This gear takes a servo motor's torque into the shoulder reducer of a robot arm. Measure everything from the motor's flange, along the shaft.

- Shaft: 32 mm, shoulder at 6 mm, end at 55 mm. Its key is 10 mm wide and lies from 8 to 48 mm. There is an M8 thread in the end.
- Reducer: three gears of module 1.5 with 70 teeth, evenly spaced on a 135 mm circle. Their teeth lie from 84 to 98 mm.
- A 40 mm bore opens beyond 102 mm.
- The motor goes in with your gear already on it, through a hole of 114 mm.

Peak torque is 43 N m and speed reaches about 4,100 rpm, in grease, with frequent reversals. We can't grind teeth after hardening. Yearly need: 400.

The centre distance of 67.5 mm leaves 20 teeth. Their root circle is only 26.25 mm, less than the 32 mm shaft, so the teeth can't sit over it. They stand beyond its end, on a neck.

A 48 mm hub takes shaft and key. The neck is 24 mm across, below the tooth roots, so the hob can run out over its 22 mm length. With its 9 mm bolt hole it sees about 16 MPa at 43 N m. The teeth run from 83 to 99 mm, 1 mm past their mates on both sides.

A long M8 bolt through the middle pulls the hub against the shaft's shoulder, and the key carries the torque.

16MnCr5 gives hard flanks over a tough core. The teeth are hobbed to size before hardening, and their distortion has to be accepted. The bore is ground afterwards.

CAD program (FreeCAD, mm):

```python
"""J2 input gear."""

import math
import FreeCAD as App
import Part
from FreeCAD import Vector

BACKLASH = 0.015
FLANK_PLAY = 0.01  # on the width of the hub's keyway
CLEARANCE = {8: 9}
KEY = {32: (10, 8, 5)}  # DIN 6885 keys by shaft: width, height, depth in the shaft
MOTOR_COLLAR = 6  # the shaft's shoulder stands this far out of the flange
J2_FACE = -122
J2_MOTOR_FACE = 68
GEAR_HUB = {32: 48}  # by motor shaft


def polar(r, angle, z=0):
    return Vector(r * math.cos(math.radians(angle)), r * math.sin(math.radians(angle)), z)


def chamfered(points):
    """The plain corners of a polygon of (radius, z) or (radius, z, chamfer)."""
    corners = [Vector(p[0], 0, p[1]) for p in points]
    found = []
    for k, here in enumerate(corners):
        size = points[k][2] if len(points[k]) > 2 else 0
        if size:
            back = (corners[k - 1] - here).normalize()
            on = (corners[(k + 1) % len(corners)] - here).normalize()
            found += [here + back * size, here + on * size]
        else:
            found.append(here)
    return found


def turned(points):
    """A turned body about z, through (radius, z) or (radius, z, chamfer)."""
    profile = chamfered(points)
    face = Part.Face(Part.makePolygon(profile + profile[:1]))
    return face.revolve(Vector(0, 0, 0), Vector(0, 0, 1), 360)


def tooth_half(module, teeth, radius, thinner):
    """Half the angle that a 20 degree involute tooth covers at a radius, in radians."""
    pitch = module * teeth / 2
    base = pitch * math.cos(math.radians(20))
    involute = [math.tan(a) - a for a in (math.acos(min(base / r, 1)) for r in (pitch, radius))]
    return (math.pi * module / 2 - thinner) / (2 * pitch) + involute[0] - involute[1]


def gear_outline(module, teeth, z, over=0):
    """A spur gear with a tooth on its x axis; over lengthens the tips."""
    pitch = module * teeth / 2
    root, tip = pitch - 1.25 * module, pitch + module + over
    start = pitch * math.cos(math.radians(20))

    def at(radius, side, tooth):
        half = math.degrees(tooth_half(module, teeth, radius, BACKLASH * module))
        return polar(radius, 360 * tooth / teeth + side * half, z)

    edges = []
    for k in range(teeth):
        edges += [
            Part.LineSegment(at(root, -1, k), at(start, -1, k)).toShape(),
            Part.Arc(at(start, -1, k), at((start + tip) / 2, -1, k), at(tip, -1, k)).toShape(),
            Part.LineSegment(at(tip, -1, k), at(tip, 1, k)).toShape(),
            Part.Arc(at(tip, 1, k), at((start + tip) / 2, 1, k), at(start, 1, k)).toShape(),
            Part.LineSegment(at(start, 1, k), at(root, 1, k)).toShape(),
            Part.LineSegment(at(root, 1, k), at(root, -1, (k + 1) % teeth)).toShape(),
        ]
    return Part.Face(Part.Wire(edges))


def tip(module, teeth):
    return module * (teeth / 2 + 1)


def hobbed(module, teeth, z0, z1):
    """The gaps of involute teeth, to cut from the blank."""
    ring = Part.makeCylinder(tip(module, teeth) + module / 2, z1 - z0, Vector(0, 0, z0))
    return ring.cut(gear_outline(module, teeth, z0, module / 10).extrude(Vector(0, 0, z1 - z0)))


def keyway_top(d):
    width, height, depth = KEY[d]
    return d / 2 + height - depth + 0.3


def keyway(d, z0, z1):
    """A hub's keyway, toward +x."""
    width = KEY[d][0] + FLANK_PLAY
    return Part.makeBox(keyway_top(d), width, z1 - z0, Vector(0, -width / 2, z0))


shaft, reach, key, draw = 32, 55, 40, 8  # the motor's shaft, its key and its draw bolt
module, teeth = 1.5, 20
gears = (92, 106)  # the span of the reducer's planet gears, from its face
distance = J2_MOTOR_FACE - J2_FACE
z0, z1 = distance - gears[1] - 1, distance - gears[0] + 1

bore, hub, r = shaft / 2, GEAR_HUB[shaft] / 2, tip(module, teeth)
floor, relief, hole = reach + 1, MOTOR_COLLAR + key + 3, CLEARANCE[draw] / 2
root = r - 2.25 * module
neck = math.floor(root - 0.3)

gear = turned([
    (bore, MOTOR_COLLAR, 0.5), (hub, MOTOR_COLLAR, 0.5),
    (hub, floor + 5, 0.5), (neck, floor + 5), (neck, z0),
    (r, z0, 0.5), (r, z1, 0.5),
    (hole, z1), (hole, floor), (bore, floor), (bore, relief + 2),
    (keyway_top(shaft) + 0.7, relief + 2), (keyway_top(shaft) + 0.7, relief - 1), (bore, relief - 1),
])
# half a tooth round, so that the seam lies in a gap and leaves the tips whole
gear = gear.rotated(Vector(0, 0, 0), Vector(0, 0, 1), 180 / teeth)
gear = gear.cut(hobbed(module, teeth, z0, z1))
gear = gear.cut(keyway(shaft, MOTOR_COLLAR, relief))

result = gear
Part.show(result)
```
